A hollow joint drive has a slow cable tube inside a fast motor shaft, with a lip seal between them. This part is the seal's running track on the tube.

- Tube: aluminium, 19.99 mm outside, stepping up to a 20.22 mm seat, held to js6, that ends at a 21.8 mm shoulder. The part goes on from the tube's rear end.
- Seal: 22 × 32 × 4 mm, already fitted in the motor shaft's end. Its open side and its lip point forward, toward the oncoming tube. The tube is pushed through it rear end first, with this part in place, and nobody can see or guide the lip.
- Final position: the lip touches 3.5 to 4 mm behind the shoulder.
- Relative speed: 2,020 rpm, in gear grease.
- The seat is 6 mm long, with a 0.5 mm lead-in behind it.
- Yearly need: 600.

The blind assembly decides the shape. The lip meets the rear end first, so that end tapers from 20.6 to 22 mm over 1.5 mm to lift the lip. A free lip is about 1 mm tighter than its shaft, so this one is about 21 mm wide, and a taper that started at 21 mm could catch it and fold it back. The 20.6 mm edge passes about 0.2 mm inside it all round, and leaves the taper's tip 0.2 mm thick. Before the ring is made, the free lip of the bought seal must measure more than 20.6 mm. The ring is 6.5 mm long, which puts the lip 1 mm past the taper on the full track.

The given diameters leave a wall of only 0.9 mm. I turn the ring from 100Cr6, harden it to 60 HRC and grind it afterwards, because so thin a ring moves in hardening.

The bore is 20.2 mm, JS5. It slides freely along the 19.99 mm tube and grips only on the last 6 mm, with 0.009 to 0.031 mm of interference. A 0.3 mm chamfer at the front of the bore starts the press fit. The other end needs none, and a chamfer there would thin the taper's tip.

The model, in build123d:

```python
"""Large tube sleeve. z = 0 is its rear end, where the taper starts; its front end, z = 6.5, bears on the tube's shoulder."""

import math
from collections import namedtuple
from types import SimpleNamespace
from build123d import *

Ring = namedtuple("Ring", "circle count start")  # a bolt circle: diameter, holes, angle of the first
RING_W = 4  # joint rings
LEAD = 0.5  # lead-in chamfer
BREAK = 0.3  # broken edge
TUBE_WALL = 3
PILOT_SEAT = 2
GEAR_PILOT, COLLAR_WALL = 4, 1.5  # length of the collar and the two spigots that centre the gear; wall of the collar
CORD_W = 1.5
BOSS_SEAT = 2
CROWN_T = 4.5
SEAL_W, SEAL_WEB, SLEEVE_L, BEARING_W, TUBE_BEARING_W = 4, 1, 6.5, 7, 4
SPRING_H = 1.5
SPRING_LIP = 1
WAVE_M = 2.5
WAVE_SEAT = 2.5
WAVE_WEB = 3
HOLDER_FLOOR = 3
TUBE_STEP, SLEEVE_LEAD, SLEEVE_DROP = 0.2, 1.5, 0.7  # the sleeve's seat is so much wider than the tube behind it; length of the sleeve's lead-in for the lip, and its drop in radius, which starts it inside the free lip
ROTOR_OVER = 2
SHOULDER_W = 1
PLATE_T = 6
LEVER_W = 4
DOG_L = 2.5
TAIL_L = 9
TRACK_T = 1.5
HUB_GAP = 0.5
HUB_T = 4.5
READ_HEAD, READ_GAP = (4, 9, 3), 0.5  # size, air gap
WINDOW_W = 12
BOARD_T = 1.6
CLIP_REACH = 10


def cartridge_sizes(**given):
    """Adds the heights of a cartridge to its sizes: z = 0 is the seat of its flange, and the output looks up."""
    s = SimpleNamespace(**given)
    s.face_bolts, s.tube_bolts, s.face_pin = Ring(s.circle, 8, 22.5), Ring(s.circle, 8, 10), Ring(s.circle, 1, 0)
    s.output_pin = Ring(s.output_bolts.circle, 1, 90)
    s.leg = s.bend - RING_W / 2
    s.spline_top = s.deck + s.spline_w
    s.cup_top = s.deck + s.cup_l
    s.race_z = s.cup_top - BOSS_SEAT
    s.race_top = s.race_z + s.race_w
    s.output = s.race_top + s.rise
    s.crown = s.output + CROWN_T
    s.collar, s.collar_top, s.rebate = s.spline_d + 2 * COLLAR_WALL, s.deck + GEAR_PILOT, s.pilot + 2 * CORD_W
    s.holder_z = s.deck + WAVE_SEAT + WAVE_WEB
    s.tube_seal_z = s.holder_z + HOLDER_FLOOR + WAVE_M + LEAD
    s.tube_sleeve_z = s.tube_seal_z + LEAD
    s.seal_top = s.deck - PILOT_SEAT
    s.front_top = s.seal_top - SEAL_W - SEAL_WEB
    s.wall_z = s.front_top - BEARING_W + 1
    s.stack_top = s.wall_z - 1 - s.winding
    s.stack_z = s.stack_top - s.stack
    s.rear_top = s.stack_z - ROTOR_OVER - SHOULDER_W
    s.plate_z = s.rear_top - BEARING_W - SPRING_H - SPRING_LIP
    s.plate_top = s.plate_z + PLATE_T
    s.neck_end = s.rear_top - BEARING_W - LEAD - DOG_L
    s.tail_end = s.neck_end - TAIL_L
    s.tube_bearing_z = s.tail_end - LEAD - TUBE_BEARING_W
    s.brake_z = s.plate_z - s.brake_l
    s.track_top = s.brake_z - HUB_GAP - HUB_T
    s.track_z = s.track_top - TRACK_T
    s.board_z = s.track_z - READ_GAP - READ_HEAD[2]
    s.tube_end = s.board_z - 2 * BOARD_T
    s.plate_d = s.brake_d + 16
    s.barrel, s.jacket = s.plate_d + 2 * TUBE_WALL, s.stator + 7
    s.brake_bolts, s.carrier_bolts = Ring(s.brake_d - 5, 3, 0), Ring(s.plate_d - 5.5, 3, 0)
    s.neck, s.flats, s.tail = s.shaft - 1, s.shaft - 4, s.shaft - 5
    s.hub, s.hub_seat, s.hexagon, s.corners = s.tube_bearing + 4, s.tube_bearing + 3, s.tube_bearing + 4.5, s.brake_bore - 1
    s.lever_swing = round(math.degrees(math.asin(WINDOW_W / s.plate_d) - math.asin(LEVER_W / s.plate_d)), 2)
    s.lead_r = (s.stator / 2 - s.stator_rim + s.stator_bore / 2 + 1.3) / 2
    s.clip_holes = [(way * s.clip_r, way * CLIP_REACH) for way in (1, -1)]
    return s


LARGE = cartridge_sizes(
    name="Large", d=120, bend=70, scoop=114, waist=72,  # tube, bend radius; the cap's edge: its radius, and its lowest point from the bend's centre
    spigot=112, circle=101, throat=93, deck=8,
    gear=25, teeth_d=63.5, spline_d=85, spline_w=10, pilot=66, cup_l=32, boss=40, boss_t=5,
    gear_bolts=Ring(75, 12, 0), gear_m=4, gear_sink=5, cup_bolts=Ring(31, 8, 0), cup_m=5, cup_pins=Ring(31, 4, 22.5), cup_pin=(4, 10), wave_bolts=Ring(25.5, 4, 45),
    race_d=85, race_inner=62, race_w=13, rise=2, output_bolts=Ring(48, 12, 15), bell=87, clip_r=35,
    stator=85, stator_bore=63, stator_rim=2.2, stack=13, winding=5.5, rotor_bore=51, torque=1.4, amps=9.2, peak_torque=3.9, lead_awg=16,
    shaft=30, bearing=42, sleeve=35, seal=42, spring_bore=35, spring_t=0.5, tube=20, bore=17, tube_bearing=27,
    dish=35, tube_sleeve=22, tube_seal=32,
    brake_d=70, brake_l=14, brake_bore=35)


def half_section(*corners):
    """The sketch of a turned piece: corners as (diameter, z) or (diameter, z, chamfer); a negative chamfer is a radius."""
    with BuildSketch(Plane.XZ, mode=Mode.PRIVATE) as section:
        with BuildLine():
            Polyline(*[(c[0] / 2, c[1]) for c in corners], close=True)
        make_face()
        for d, z, size in (c for c in corners if len(c) == 3):
            corner = section.vertices().sort_by_distance((d / 2, z, 0))[0]
            chamfer(corner, size) if size > 0 else fillet(corner, -size)
    return section.sketch


s = LARGE
stock = 0

outer, bore = s.tube_sleeve + 2 * stock, s.tube + TUBE_STEP - 2 * stock
with BuildPart() as sleeve:
    revolve(half_section((bore, 0), (outer - 2 * SLEEVE_DROP, 0), (outer, SLEEVE_LEAD), (outer, SLEEVE_L), (bore, SLEEVE_L, BREAK + stock)), Axis.Z)

result = sleeve.part
```
